A drone's tail comes off for transport, and this is the tail's half of the coupling. Take z aft from the mating face.

The other half is a spigot, 33.94 mm across and 27 mm long, behind a 39.5 mm flange that meets our face. It has a 3.1 mm slot for a key at z 14. A ring behind that flange pulls the halves together by an M42 x 1.5 thread, and its M3 set screw bears on us at z 13.

Our part is fixed in the printed tail cone, which starts at z 17 with a 38.3 mm bore, 31 mm deep, and a keyway in line with the slot.

A round connector must sit inside with the rear of its 19 mm flange at z 29. Its body is 16 mm, with a 2.94 mm rib reaching 9.3 mm from the axis.

The worst load is 40 N, 162 mm behind the face. Outdoors, rigged daily. 40 a year.

Every diameter here shares one axis, so I turn it from 6061-T6 and anodise it. Steel would add mass at the far end of the aircraft.

The load makes 40 N x 0.162 m = 6.5 N m. If the thread alone held it, tipping about the flange's edge, the pull would be about 330 N. The M42 thread is 11 mm long, ample for that.

Behind the thread a 39.8 mm neck, below the thread's root, gives the set screw a plain seat, so its mark cannot spoil the thread. Then comes a 38 mm seat, 30 mm long, for the glue in the tail cone. The bore is 34 mm, which leaves a 2 mm wall there.

A 2.5 mm web at z 29 stops the connector's flange, with a 16.1 mm hole and a keyway for its rib. Two reamed holes take 3 mm pins, one for the spigot's slot and one for the cone's keyway. All three keys lie in one line, so any tail fits any aircraft.

CAD program (FreeCAD, mm):

```python
"""Tail socket. z runs aft, with the mating face at z = 39; x runs toward the keys, so AFT here only points from them to the axis."""

import FreeCAD as App
import Part
from FreeCAD import Vector

COUPLING_SPIGOT = (34, 31, 66)
RING_THREAD = 42
SOCKET_Z = (39, 50, 56, 68, 86)
SOCKET_SEAT_D = 38
KEY_Z = 53
SEAT_KEY_Z = 78
TAIL_PLUG_D = 16
PLUG_KEYWAY = (3, 9.4)  # in line with the coupling's key, it clocks each half of the connector
AFT = Vector(-1, 0, 0)


def turn_profile(*points):
    """Revolves a profile of (radius, z) corners about z."""
    corners = [Vector(r, 0, z) for r, z in points]
    profile = Part.Face(Part.makePolygon(corners + corners[:1]))
    return profile.revolve(Vector(0, 0, 0), Vector(0, 0, 1), 360)


KEY = Vector(SOCKET_SEAT_D / 2 + 0.8, 0, KEY_Z)
SEAT_KEY = Vector(SOCKET_SEAT_D / 2 + 1.5, 0, SEAT_KEY_Z)  # clocks the socket in the tail cone
NECK_D = RING_THREAD - 2.2


def plug_keyway(z0, z1):
    width, reach = PLUG_KEYWAY
    return Part.makeBox(reach, width, z1 - z0, Vector(0, -width / 2, z0))


face, thread_end, shoulder, web_z, end = SOCKET_Z
thread, bore, seat, neck, plug = RING_THREAD / 2, COUPLING_SPIGOT[0] / 2, SOCKET_SEAT_D / 2, NECK_D / 2, TAIL_PLUG_D / 2 + 0.05
socket = turn_profile((bore + 0.5, face), (thread - 1, face), (thread, face + 1), (thread, thread_end), (neck, thread_end), (neck, shoulder), (seat, shoulder), (seat, end - 0.5), (seat - 0.5, end),
                      (bore, end), (bore, web_z + 2.5), (plug, web_z + 2.5), (plug, web_z), (bore, web_z), (bore, face + 0.5))
socket = socket.cut(plug_keyway(web_z, web_z + 2.5))
for key in (KEY, SEAT_KEY):
    socket = socket.cut(Part.makeCylinder(1.49, 9, key - AFT * 4.5, AFT))

result = socket.removeSplitter()
Part.show(result)
```
